This cover closes the top of a hand-held pipette's foot and carries two hand-set stops. Datum: the seam with the body is z = 0; y runs forward from the foot's middle.

- Body: rails 1.2 mm thick, inner edges 20.4 mm apart from y = -22.7 to 54.1, then 16.4 mm apart to 64.5. Cover y = -22.5 to 67.
- Stops: opaque, 11.6 mm long, with an index line across the middle. They straddle a saddle 26.6 mm wide at the seam, rounding to a crown at z = 7. Lugs 4.2 mm wide and 11.6 mm long overall pass through the cover. Stop centres travel y = 4.4 to 22.6 and 38 to 56.2.
- Shoes: pulled up towards z = 4.9 with 4 N. Their pointed teeth, 0.62 mm high at 0.867 mm pitch, lie 2.4 to 5 mm either side of the middle.

A 10 N push must not shift a stop. Users read the setting here. Expect ethanol wiping; 4,000 a year.

The cover is both a skin and a precise rack, so I mould it in PC-ABS and let the tool form teeth and scale together. The crown is 2.1 mm thick, from z = 7 down to the rack face at 4.9.

A slot 4.4 mm wide runs from y = -1.7 to 62.3, which leaves 0.3 mm beyond the lugs at each end of travel. Beside it hang pointed teeth at the shoes' pitch, 29 a side for each stop, so a shoe meets a full set of teeth at every setting. The rack face is cut level at z = 4.9 out to 5.4 mm either side along both racks, which leaves about 1.7 mm of skin there. If it followed the skin, it would be level only to 3.9 mm from the middle and curve down to z = 4.68 at 5 mm, so the shoe's tips would strike it and only 0.4 mm of their 0.62 mm would engage. Their flanks stand at 64°; with friction, the 4 N pull should keep them engaged under the push.

Three pairs of hooks, 8 mm long, reach 0.9 mm under the rails with 0.15 mm of play. The front pair ends just short of the place where the opening narrows. The mould opens upward, and a slide on each side frees the hooks. Above the seam a solid hook and the 1.8 mm skin would form one lump about 4 mm thick, which would leave a sink mark outside. So two gaps 2.5 mm wide are cored through each hook from below, up to the skin, leaving three webs of 1 mm, little more than half the skin's thickness.

Ticks 0.5 mm wide mark every second notch, with alternate ones longer for reading. At the stops' centres they couldn't be read, as each stop hides 5.8 mm either side of its own. So the rear scale stands 6.05 mm further back and the front one 6.05 mm further forward, and the tick for the setting shows whole at the stop's outer end. The index line across a stop's middle has no tick to meet, so I ask the stop's designer to leave it out.

CAD program (build123d, mm):

```python
"""Toe cover. The seam, z = 0 in the brief, is at z = SEAM = 59 here."""

from math import radians, tan
from build123d import *

CHANNELS, PITCH, PITCH_CLOSED = 8, 14.2, 9
TRAVEL = (CHANNELS - 1) / 2 * (PITCH - PITCH_CLOSED)
DRAFT = 0.7
SEAM = 59
TOE_TOP = 66
TOE_BASE, TOE_SHOULDER, TOE_FRONT = 14.5, 13.3, 67
RAIL = 1.2
RAIL_EDGE = 10.2
ARCH_Y = 39.4
BAND_L = 22
WING_Z = 40.4
STOP_L = 11.6
STOP_SLOT = 4.4
COVER_BACK = -22.5
STOPS = [ARCH_Y + (BAND_L + STOP_L) / 2, ARCH_Y - (BAND_L + STOP_L) / 2 - TRAVEL]
RACK_Z = 63.9
RACK_W = 10.4
NOTCHES = 21
TOOTH_H = 0.7
TOOTH_PITCH = TRAVEL / NOTCHES  # a notch for each quarter millimetre of pitch
COVER_HOOKS = (50, 18, -12)
HOOK_L = 8
HOOK_WEB = 1


def block(x0, x1, y0, y1, z0, z1):
    return Solid.make_box(abs(x1 - x0), abs(y1 - y0), abs(z1 - z0), Plane((min(x0, x1), min(y0, y1), min(z0, z1))))


def drawn(y0, y1, z, lean=DRAFT):
    """A slab across the product, from y0 to y1 at height z, that narrows upward by the lean."""
    corners = [(-30, y + way * h * tan(radians(lean)), z + h) for y, way, h in ((y0, 1, -35), (y1, -1, -35), (y1, -1, 15), (y0, 1, 15))]
    return Solid.extrude(Face(Wire.make_polygon(corners)), (60, 0, 0))


def saddle_section(offset, y, bottom, side=None):
    """The toe's cross-section, grown by offset on top and by side at the flanks."""
    side = offset if side is None else side
    lean = (TOE_BASE - TOE_SHOULDER) / (SEAM - WING_Z)
    x, top = TOE_SHOULDER + side, TOE_TOP + offset
    foot = x + lean * (SEAM - bottom)
    half = [(x, SEAM), (x - 0.3, TOE_TOP - 2.5 + offset), (8.5 + side, top), (0, top)]
    right, left = ([(s * u, y, z) for u, z in half] for s in (1, -1))
    base = Wire.make_polygon([left[0], (-foot, y, bottom), (foot, y, bottom), right[0]], close=False)
    return Wire([Edge.make_bezier(*right), Edge.make_bezier(*left[::-1]), *base.edges()])


def saddle(offset, y0, y1, bottom=30, side=None):
    return Solid.extrude(Face(saddle_section(offset, y0, bottom, side)), (0, y1 - y0, 0))


def teeth(places, z, way):
    def tooth(y, x):
        corners = [(x, y + u, z + way * h) for u, h in ((-0.39, -0.1), (0.39, -0.1), (0.04, TOOTH_H - 0.08), (-0.04, TOOTH_H - 0.08))]
        return Solid.extrude(Face(Wire.make_polygon(corners)), ((RACK_W - STOP_SLOT) / 2 - 0.4, 0, 0))

    return [tooth(y, x) for y in places for x in (STOP_SLOT / 2 + 0.2, 0.2 - RACK_W / 2)]


slot_back, slot_front, closed = STOPS[1] - STOP_L / 2 - 0.3, STOPS[0] + STOP_L / 2 + 0.3, (STOPS[0] - TRAVEL, STOPS[1])
with BuildPart() as cover:
    add(saddle(0, COVER_BACK - 1, TOE_FRONT + 1, 50) & drawn(COVER_BACK, TOE_FRONT, SEAM))
    fillet(faces().sort_by(Axis.Y)[-1].edges().sort_by(Axis.Z)[1:], 3.5)
    split(bisect_by=Plane.XY.offset(SEAM))
    add(saddle(-1.8, -30, 70) & drawn(COVER_BACK - 1, TOE_FRONT - 2.5, SEAM) & block(-20, 20, -30, 70, 0, RACK_Z), mode=Mode.SUBTRACT)
    # the rack face stays level past the ends of the shoes' teeth, where the skin curves down
    add(block(-RACK_W / 2 - 0.2, RACK_W / 2 + 0.2, slot_back, slot_front, SEAM, RACK_Z), mode=Mode.SUBTRACT)
    # hooks that reach under the rails of the shells, each cored to three webs against sink marks
    with BuildSketch(Plane.XZ):
        Polygon((RAIL_EDGE - 1.5, SEAM - 2.6), (RAIL_EDGE + 0.9, SEAM - 2.6), (RAIL_EDGE + 0.9, SEAM - RAIL - 0.15), (RAIL_EDGE - 0.1, SEAM - RAIL - 0.15),
                (RAIL_EDGE - 0.1, SEAM), (TOE_SHOULDER, SEAM), (TOE_SHOULDER, TOE_TOP), (RAIL_EDGE - 1.8, TOE_TOP), align=None)
        mirror(about=Plane.YZ)
    strips = extrude(amount=TOE_FRONT, both=True, mode=Mode.PRIVATE)
    webs = [y + u * (HOOK_L - HOOK_WEB) / 2 for y in COVER_HOOKS for u in (-1, 0, 1)]
    add([strip & drawn(y - HOOK_WEB / 2, y + HOOK_WEB / 2, SEAM, -DRAFT) & saddle(-0.9, -30, 70) for y in webs for strip in strips.solids()])
    add(block(-STOP_SLOT / 2, STOP_SLOT / 2, slot_back, slot_front, SEAM, 70), mode=Mode.SUBTRACT)
    add(teeth([start + (i - 3.5) * TOOTH_PITCH for start in closed for i in range(NOTCHES + 8)], RACK_Z, -1))
    # a tick at every second notch, half a millimetre of pitch, for either stop; it shows at the stop's outer end
    scales = (closed[0] + STOP_L / 2 + 0.25, closed[1] - STOP_L / 2 - 0.25)
    skin = saddle(1, -10, 62) - saddle(-0.3, -11, 63, 20)
    ticks = [(start + 2 * i * TOOTH_PITCH, 7.5 if i % 2 else 9.5) for start in scales for i in range(NOTCHES // 2 + 1)]
    add([skin & block(s * 6, s * x, y - 0.25, y + 0.25, SEAM, 70) for y, x in ticks for s in (1, -1)], mode=Mode.SUBTRACT)

result = cover.part
```
